A 10 kg test stand rests on four round lobes of its base plate, each of 44 mm radius, and needs something between each lobe and the bench that grips and does not scratch. Each lobe has a 6.6 mm hole at its centre and eight more on a 60 mm circle, through which M6 screws may fix the stand down hard. The stand's resistance to tipping counts on support right out to the lobe's rim. Make 400 a year, for indoor use.

Small feet under the lobes' middles would move the tipping edge inward, so this is a sole as wide as the lobe, 88 mm across. Rubber gives the grip.

It is only 2 mm thick. A thick, soft pad would keep yielding under the bench screws, while a thin one lets them draw up firmly. The load itself is slight: about 25 N a foot over some 5,700 mm² is 4 kPa.

The nine holes repeat the lobe's pattern at 7 mm, 0.4 mm over the plate's holes, so that a sole bonded slightly off centre does not foul a screw. A flat shape like this is laser-cut from sheet, with no mould.

The part in build123d (millimetres):

```python
"""Foot."""

import math
from build123d import *

FOOT_D, FOOT_H, FOOT_HOLE_D = 88, 2, 7  # a thin sole under the whole of each lobe: it bears out to the rim, and screws draw up hard on it
RING_R = 30
RING_HOLES = 8
LOBE_HOLES = [(0, 0), *[(RING_R * math.cos(k * math.tau / RING_HOLES), RING_R * math.sin(k * math.tau / RING_HOLES)) for k in range(RING_HOLES)]]

with BuildPart() as foot:
    with BuildSketch():
        Circle(FOOT_D / 2)
        with Locations(*LOBE_HOLES):
            Circle(FOOT_HOLE_D / 2, mode=Mode.SUBTRACT)
    extrude(amount=FOOT_H)

result = foot.part
```
